This part is the tool face of a 6 kg welding robot, between the last reducer and whatever the customer mounts. Distances are from the reducer's output face, toward the tool.

- Reducer output: 54 mm across, standing 3 mm proud of its housing; twelve M3 threads on a 36 mm circle.
- Housing behind it: nose 64 mm across; screw heads on a 74 mm circle reach up to −10 mm.
- Tool face at 15.5 mm: spigot 62 h7 by 6 mm, bore 44 mm, eight M4 on 56 mm starting at 22.5°, one 4 H7 hole at radius 27 mm and 0°.
- For zeroing, a gauge pin of 4 mm enters the rim at 0°, at +3 mm.
- Peak loads: 34 N m about the axis, 56 N m tilting.
- Weld spatter; tools are changed often.
- Yearly quantity 300.

Tools are changed often on small M4 threads, and the spigot must keep its fit, so the flange is C45 and not aluminium. It is turned from both ends, drilled and reamed on the mill, and blackened.

A 5 mm web bears on the output and takes the twelve M3 screws from the tool's side, inside the 44 mm bore. At about 3.8 kN each and a friction of 0.15 they hold 12 × 3,800 × 0.15 × 0.018 = 123 N m, against 34 N m. A 54 mm recess, 2 mm deep, centres the flange on the output.

The rim is 84 mm across and runs back 8 mm as a skirt. It surrounds the reducer's nose with 1.5 mm of air and stops 2 mm before the screw heads, so spatter has no straight way to the output's gap.

The rim also gives the gauge pin a reamed hole, 5 mm deep.

The part in build123d (millimetres):

```python
"""Tool flange."""

import math
from functools import cache
from typing import NamedTuple
from build123d import *

LEAD = 0.5  # lead-in chamfers
RING_RAMP = 30
WRIST_ZERO_PIN = 4
PITCH = {3: 0.5, 4: 0.7, 5: 0.8, 6: 1, 8: 1.25, 10: 1.5, 12: 1.75, 16: 2, 20: 2.5}
CLEAR = {3: 3.4, 4: 4.5, 5: 5.5, 6: 6.6, 8: 9, 10: 11, 12: 13.5, 16: 18}


class Holes(NamedTuple):
    """Like holes in one face, whose z points out of the metal. kind: drill, ream, blind ream, tap (blind) or tap through. sink: a counterbore's diameter and depth."""
    face: Plane
    at: list
    d: float
    depth: float
    kind: str = "drill"
    sink: tuple = (0, 0)


class Bore(NamedTuple):
    """A round pocket; with no depth, a faced round. cored: the hole that is there before. over: the metal above the face. A fit is H7, with a lead-in, or with a ramp so long for an O-ring."""
    face: Plane
    d: float
    depth: float
    cored: float = 0
    fit: bool = False
    over: float = 0
    ramp: float = 0


class Pocket(NamedTuple):
    """A pocket inside an outline of circles; with no depth, a faced area."""
    face: Plane
    circles: list
    depth: float
    over: float = 0


def facing(way, at, u=0, v=0):
    """The plane that looks along "+X" to "-Z" at that coordinate; u and v are its origin's other two coordinates."""
    sign = 1 if way[0] == "+" else -1
    origin, x_dir, z_dir = {"X": ((at, u, v), (0, 1, 0), (sign, 0, 0)), "Y": ((u, at, v), (1, 0, 0), (0, sign, 0)), "Z": ((u, v, at), (1, 0, 0), (0, 0, sign))}[way[1]]
    return Plane(origin, x_dir, z_dir)


def polar(r, angle):
    return r * math.cos(math.radians(angle)), r * math.sin(math.radians(angle))


def ring(pcd, count, start=0):
    return [polar(pcd / 2, start + 360 * k / count) for k in range(count)]


class Wave(NamedTuple):
    """A hollow strain wave unit: the flange seats on z = 0, the output looks to +z, the input to -z."""
    size: int
    flange: float
    flange_t: float
    pcd: float
    screw: int
    body: float
    below: float
    face: float
    input_end: float
    bore: float
    shaft: float
    out_d: float
    out_pcd: float
    out_count: int
    out_screw: int
    in_d: float
    in_pcd: float
    in_screw: int
    rated: int
    peak: int
    grams: int


WAVES = {"J4": Wave(32, 147, 11, 132, 5, 115, 32.5, 25, 39.5, 36, 44, 97, 72, 12, 5, 60, 51, 4, 76, 216, 4100),
         "J5": Wave(20, 95, 8, 84, 3, 74, 25.5, 19, 31.5, 21, 26, 62, 46, 8, 4, 34, 27.5, 3, 25, 56, 1330),
         "J6": Wave(17, 84, 7, 74, 3, 64, 28.5, 20, 35.5, 19, 24, 54, 36, 12, 3, 32, 25.5, 3, 16, 34, 1000)}
WAVE_SPIGOT = 2
TOOL_FLANGE_T = 15.5
TOOL_SPIGOT, TOOL_SPIGOT_L, TOOL_BORE, TOOL_PCD = 62, 6, 44, 56
TOOL_FLANGE = ([(84, TOOL_FLANGE_T - TOOL_SPIGOT_L), (TOOL_SPIGOT - 0.02, TOOL_FLANGE_T)], [(67, -WAVE_SPIGOT), (WAVES["J6"].out_d + 0.02, 0), (28, 5), (TOOL_BORE, TOOL_FLANGE_T)], -8)
TOOL_FLANGE_BOLTS = Holes(facing("+Z", 5), ring(WAVES["J6"].out_pcd, WAVES["J6"].out_count), CLEAR[3], 5)
TOOL_HOLES = Holes(facing("+Z", TOOL_FLANGE_T), ring(TOOL_PCD, 8, 22.5), 4, 9, "tap")
TOOL_PIN = Holes(facing("+Z", TOOL_FLANGE_T), [(TOOL_PCD / 2 - 1, 0)], 4, 6, "blind ream")
TOOL_ZERO = Holes(facing("+X", TOOL_FLANGE[0][0][0] / 2, 0, 3), [(0, 0)], WRIST_ZERO_PIN, 5, "blind ream")


def outline(circles):
    """The face that a belt drawn anticlockwise round these circles (x, y, r) encloses; a negative r is a hollow, 0 a corner."""
    pairs = list(zip(circles, circles[1:] + circles[:1]))
    normals = [math.atan2(b[1] - a[1], b[0] - a[0]) - math.acos((a[2] - b[2]) / math.dist(a[:2], b[:2])) for a, b in pairs]
    spot = lambda c, turn: (c[0] + c[2] * math.cos(turn), c[1] + c[2] * math.sin(turn), 0)
    edges = []
    for k, (a, b) in enumerate(pairs):
        first, last = normals[k - 1], normals[k]
        sweep = (last - first) % math.tau if a[2] > 0 else -((first - last) % math.tau)
        if a[2]:
            edges.append(Edge.make_three_point_arc(spot(a, first), spot(a, first + sweep / 2), spot(a, last)))
        edges.append(Edge.make_line(spot(a, last), spot(b, last)))
    return Face(Wire(edges))


def turned(points, round_by=0, at=Plane.XY):
    """The solid that a half section of (r, z) points sweeps about the plane's z; round_by rounds its corners off the axis."""
    with BuildPart() as part:
        with BuildSketch(Plane(at.origin, at.x_dir, -at.y_dir)) as half:
            Polygon(*points, align=None)
            if round_by:
                fillet([v for v in half.vertices() if v.X > 0.01], round_by)
        revolve(axis=Axis(at.origin, at.z_dir))
    return part.part


def stepped(steps, start=0, lead=LEAD):
    """One side of a half section from (diameter, end) steps. A negative lead chamfers a bore's edges, a positive one a shaft's."""
    points, z = [], start
    for k, (d, end) in enumerate(steps):
        proud = [not 0 <= n < len(steps) or (d - steps[n][0]) * math.copysign(1, lead) > 2.1 * abs(lead) for n in (k - 1, k + 1)]
        points += [(d / 2 - lead, z), (d / 2, z + abs(lead))] if proud[0] and lead else [(d / 2, z)]
        points += [(d / 2, end - abs(lead)), (d / 2 - lead, end)] if proud[1] and lead else [(d / 2, end)]
        z = end
    return points


def half_section(outside, inside=None, start=0, lead=LEAD):
    """A turned piece's half section from its outer and inner steps, with chamfered edges."""
    bore = stepped(inside, start, -lead) if inside else [(0, start), (0, outside[-1][1])]
    return stepped(outside, start, lead) + bore[::-1]


def cutters(cut):
    """The room that one machined feature takes."""
    rod = lambda d, top, bottom, at=(0, 0): Solid.make_cylinder(d / 2, top - bottom, Plane((*at, bottom)))
    if isinstance(cut, Pocket):
        rooms = [Solid.extrude(outline(cut.circles).translate((0, 0, -cut.depth)), (0, 0, cut.depth + cut.over))]
    elif isinstance(cut, Bore):
        rooms = [rod(cut.d, cut.over, -cut.depth)]
        if cut.fit:
            long, wide = (cut.ramp, cut.ramp * math.tan(math.radians(RING_RAMP))) if cut.ramp else (LEAD, LEAD)
            rooms.append(Solid.make_cone(cut.d / 2, cut.d / 2 + wide, long, Plane((0, 0, -long))))
    else:
        rooms = [rod(cut.d, 0, -cut.depth, p) for p in cut.at]
        if cut.kind == "blind ream":
            rooms += [rod(ream_drill(cut.d), -cut.depth, -cut.depth - 1, p) for p in cut.at]
        if cut.kind == "tap":
            rooms += [rod(tap_drill(cut.d), -cut.depth, -cut.depth - 3 * PITCH[cut.d], p) for p in cut.at]
        if cut.sink[0]:
            rooms += [rod(cut.sink[0], 0, -cut.sink[1], p) for p in cut.at]
    return [room.moved(cut.face.location) for room in rooms]


def tap_drill(d):
    return round(d - PITCH[d] + 0.01, 1)


def ream_drill(d):
    return round(d - 0.2, 1) if d < 13 else round(d) - 0.5


def machine(*cuts):
    """Takes faces, bores, pockets and holes out of the part that is being built."""
    for cut in cuts:
        add(cutters(cut), mode=Mode.SUBTRACT, clean=False)


@cache
def make_tool_flange():
    with BuildPart() as part:
        add(turned(half_section(*TOOL_FLANGE)))
        machine(TOOL_FLANGE_BOLTS, TOOL_HOLES, TOOL_PIN, TOOL_ZERO)
    return part.part


result = make_tool_flange()
```
